Please design the roller that holds up the top run of a track. Zero is its inner face, and the track's middle is at 50 mm.

- The track is 120 mm wide. Its inner surface runs 45 mm above the roller's axis. Two rows of guide lugs, 10 mm wide and 13 mm high, stand 22 mm either side of the middle.
- The fixed axle is 15 mm, with a shoulder at 1.5 mm and a circlip at 86.5 mm.
- Two sealed bearings, 15 × 32 × 9 mm, have their outer faces at 2 and 86 mm. Each sits in a sprung steel sleeve 1 mm thick.
- A push-in cap, 38 mm across and 7 mm thick, closes the outer end flush at 100 mm with an O-ring in its rim.

It carries 2 kg of track, with jolts to 200 N, at 190 rpm. It runs in mud and water, from frost to summer heat. The yearly need is 80.

With so little load, quiet running and resistance to mud count for more than strength. I turn the roller from cast nylon rod, which needs no coating and is kind to the track's links.

It is 90 mm across and 100 mm wide. Two grooves, 16 mm wide and 16 mm deep, leave the lugs 3 mm on each side and at their tips. Three discs remain, and the track rests on all of them.

Nylon grows when wet or warm, so it does not grip the bearings directly. Their seats are bored to 34 mm for the sprung sleeves, which stay tight as the bore changes. Between them the bore narrows to 27 mm, which gives each bearing a shoulder. The thinnest wall, where a groove passes over a bearing seat, is 12 mm.

The cap's recess opens with a lead-in of 1.6 mm at 18°, so that the O-ring slides in without being cut.

The model, in FreeCAD:

```python
"""Return roller."""

import math
import FreeCAD as App
import Part
from FreeCAD import Vector

BALL = {"6002": (15, 32, 9), "6204": (20, 47, 14), "6812": (60, 78, 10)}  # bore, outside, width
LEAD_IN = 0.5  # chamfer on shaft ends and bore mouths
LUG_X = 22
WHEEL_W = 100
GROOVE_W = 16
GROOVE_DEPTH = 16
ROLLER_D = 90
ROLLER_CAP_D = 38
BEARING_IN, BEARING_OUT, CAP_T = 2, 86, 7  # outer faces of a wheel's bearings
SLEEVE_T = 1
CAP_LEAD, CAP_LEAD_ANGLE = 1.6, 18  # lead-in for a cap's O-ring (ISO 3601-2)


def chamfered(profile):
    """The points of a profile whose corners are (diameter, z) or (diameter, z, chamfer)."""
    points = []
    for before, here, after in zip(profile[-1:] + profile, profile, profile[1:] + profile[:1]):
        corner = Vector(here[0] / 2, 0, here[1])
        if len(here) > 2:
            for n in (before, after):
                points.append(corner + (Vector(n[0] / 2, 0, n[1]) - corner).normalize() * here[2])
        else:
            points.append(corner)
    return points


def turned(*profile):
    points = chamfered(profile)
    face = Part.Face(Part.makePolygon(points + points[:1]))
    return face.revolve(Vector(0, 0, 0), Vector(0, 0, 1), 360)


d = ROLLER_D
cap = ROLLER_CAP_D
size = "6002"

(_, outside, width), seat = BALL[size], BALL[size][1] + 2 * SLEEVE_T
grooves = [WHEEL_W / 2 + side * LUG_X for side in (-1, 1)]
rim = [p for z in grooves for p in ((d, z - GROOVE_W / 2), (d - 2 * GROOVE_DEPTH, z - GROOVE_W / 2), (d - 2 * GROOVE_DEPTH, z + GROOVE_W / 2), (d, z + GROOVE_W / 2))]
lead_in = [(cap + 2 * CAP_LEAD * math.tan(math.radians(CAP_LEAD_ANGLE)), WHEEL_W), (cap, WHEEL_W - CAP_LEAD)]
wheel = turned((seat, 0, LEAD_IN), (d, 0, 3), *rim, (d, WHEEL_W, 3), *lead_in, (cap, WHEEL_W - CAP_T), (seat, WHEEL_W - CAP_T, LEAD_IN),
               (seat, BEARING_OUT - width), (outside - 5, BEARING_OUT - width), (outside - 5, BEARING_IN + width), (seat, BEARING_IN + width))

result = wheel
Part.show(result)
```
